- The clear "disco ball" hand of a toy robot. In a dim room it must throw one lamp's light as separate spots.
- Datum: the inner face of the cuff's lip, on the cuff's axis.
- The lip is 1.3 mm thick with an opening of 29.7 mm. Behind it is a groove 32.3 mm across and about 1.4 mm wide, with two flats 30.8 mm apart.
- Lamp: a 5 mm clear LED on the axis, its tip 0.4 mm beyond the datum. Treat its light as coming from a point 2 mm inside the datum.
- The cuff closes round the piece from two sides.
- Load: 90 N pull, falls of 0.85 m on the hand.
- Quantity: 400,000 a year. No second lens or moving part fits the price.

The lenses have to be part of the shell, so shape and optics come from one shot of clear polycarbonate, which also takes the falls. The facets are cut in a polished cavity and the lenses in the core.

The dome is a cap of a ball with a radius of 14.8 mm, centred 2.3 mm inside the datum and so close to the lamp. Every facet then faces the light squarely. There are 51 facets in five rings. Behind 35 of them is a convex lens with a radius of 7.6 mm. In polycarbonate that focuses at 7.6 / 0.585 = 13 mm, which is its distance from the lamp, so each sends out a narrow beam. The ring next to the flange has no lenses, because the core couldn't be drawn past them.

Between the lenses the wall is at least 1.3 mm. The flange, 32 mm across and 1.3 mm thick, laps the lip by 1.15 mm, or by 0.45 mm at the two flats, 30.6 mm apart, that stop it from turning.

The model, in build123d:

```python
"""Dome. A ball's cap with six-sided facets. Behind each is a convex lens that throws the lamp's light as a spot; the top ring has none, because the core couldn't leave it."""

import math
from build123d import *

DRAFT = 1
DOME_D, DOME_RISE, DOME_FLANGE, DOME_FLANGE_T, CUFF_LIP = 29.4, 11.2, 32, 1.3, 1.3
DOME_R = ((DOME_D / 2) ** 2 + (DOME_RISE + CUFF_LIP) ** 2) / (2 * (DOME_RISE + CUFF_LIP)) - 0.1
DOME_FLATS = 30.6  # across two flats of the flange, which key it in the cuff
DOME_RINGS = ((0, 1), (19, 6), (37, 12), (55, 16), (73, 16))  # angle from the tip, facets
DOME_WALL, LENS_R, LENS_T = 1.3, 7.6, 2.2  # in PC a focal length of 13 mm, which is a lens's distance from the lamp


def tan(degrees):
    return math.tan(math.radians(degrees))


def polar(length, degrees, centre=(0, 0)):
    return centre[0] + length * math.cos(math.radians(degrees)), centre[1] + length * math.sin(math.radians(degrees))


def spot(axis, along, u, v):
    """A point at u, v across an axis: (y, z) for x, (x, z) for y, (x, y) for z."""
    return Vector({"x": (along, u, v), "y": (u, along, v), "z": (u, v, along)}[axis])


def peg(at, d, axis, start, end, draft=DRAFT):
    """A round post or hole, d across at start."""
    length, plane = abs(end - start), Plane(spot(axis, start, *at), z_dir=spot(axis, end - start, 0, 0))
    return Solid.make_cone(d / 2, d / 2 - length * tan(draft), length, plane) if draft else Solid.make_cylinder(d / 2, length, plane)


centre, lenses = Vector(0, 0, DOME_R - DOME_RISE - CUFF_LIP), []
with BuildPart() as dome:
    add(peg((0, 0), DOME_D, "z", 0, -15, 1.5))
    for ring, (angle, count) in enumerate(DOME_RINGS):
        for turn in (360 * (k + ring % 2 / 2) / count for k in range(count)):
            way = Vector(*polar(math.sin(math.radians(angle)), turn), -math.cos(math.radians(angle)))
            split(bisect_by=Plane(centre + way * DOME_R, z_dir=way), keep=Keep.BOTTOM)
            if ring < len(DOME_RINGS) - 1:
                lenses.append(Solid.make_sphere(LENS_R, Plane(centre + way * (DOME_R - LENS_T + LENS_R), x_dir=way, z_dir=(*polar(1, turn + 90), 0)), -90, 90))
    with BuildSketch():
        Circle(DOME_FLANGE / 2)
        Rectangle(DOME_FLANGE + 1, DOME_FLATS, mode=Mode.INTERSECT)
    extrude(amount=DOME_FLANGE_T)
    add(Solid.make_sphere(DOME_R - DOME_WALL, Plane(centre), -90, 0).cut(*lenses), mode=Mode.SUBTRACT)

result = dome.part
```
